Inside the robot's forearm a ground Ø12 steel shaft, a metre long, runs within a tube shaft of 17 mm bore. Left alone, the thin shaft would whirl. Two steadies in the tube are to hold it near the centre.

Each steady is pushed up to 360 mm along the tube from one end, and is then held at its mid-length by two opposite M4 set screws in the tube's wall. Their tips reach in to 7.2 mm from the axis.

Both shafts run at up to 4,170 rpm and may turn against each other, so count on 8,300 rpm between them. The load is only the shaft's weight and unbalance. Nobody can oil the place once the wrist is built. We need 300 a year, two for each robot.

Rubbing speed reaches π × 0.012 × 8,300 ÷ 60 = 5.2 m/s at very little load, with no oiling later. Oil-soaked sintered bronze suits that. It is turned from bar with a sharp tool, so that the pores stay open and keep feeding oil.

The bore is 12.08 mm, which gives the shaft 0.04 mm of play on each side. The outside is 16.85 mm, so the bush slides down the 17 mm tube with 0.075 mm on each side, and it is 20 mm long. Round its middle runs a groove 4.4 mm wide with a 14.0 mm floor, and the screws' tips in it keep the bush from wandering endwise. The wall under the groove is 0.96 mm, which is enough for so light a load.

A 14.4 mm floor would lie just where the tips end, with no gap: a screw set a tenth of a millimetre too deep would press on that thin wall and could take up the shaft's 0.04 mm of play. The 14.0 mm floor leaves 0.2 mm at each tip, and still 0.125 mm at one of them when the bush lies against the tube's wall.

CAD program (OpenSCAD, mm):

```openscad
// Steady bush.

$fn = 96;

eps = 0.01;

TUBE_SHAFT_D = 25;
TUBE_SHAFT_BORE = 17;
STEADY_BUSH_L = 20;
BUSH_SCREW = [4, 5];
BUSH_SCREW_R = TUBE_SHAFT_D / 2 - 0.3;
INNER_SHAFT_D = 12;
STEADY_BUSH = [TUBE_SHAFT_BORE - 0.15, INNER_SHAFT_D + 0.08];  // outside and inside diameters
BUSH_GROOVE = [2 * (BUSH_SCREW_R - BUSH_SCREW[1] - 0.2), STEADY_BUSH_L / 2 - 2.2, STEADY_BUSH_L / 2 + 2.2];  // its floor lies 0.2 clear of the screws' tips

// The (radius, height) profile of a plain bush, with every corner chamfered.
module bush_profile(outside, inside, length, edge = 0.5) {
    ro = outside / 2;
    ri = inside / 2;
    polygon([
        [ri + edge, 0], [ro - edge, 0],
        [ro, edge], [ro, length - edge],
        [ro - edge, length], [ri + edge, length],
        [ri, length - edge], [ri, edge]
    ]);
}

// groove: the floor's diameter, from, to.
module groove_profile(groove, outside) {
    translate([groove[0] / 2, groove[1]])
        square([(outside - groove[0]) / 2 + eps, groove[2] - groove[1]]);
}

rotate_extrude()
    difference() {
        bush_profile(STEADY_BUSH[0], STEADY_BUSH[1], STEADY_BUSH_L);
        groove_profile(BUSH_GROOVE, STEADY_BUSH[0]);
    }
```
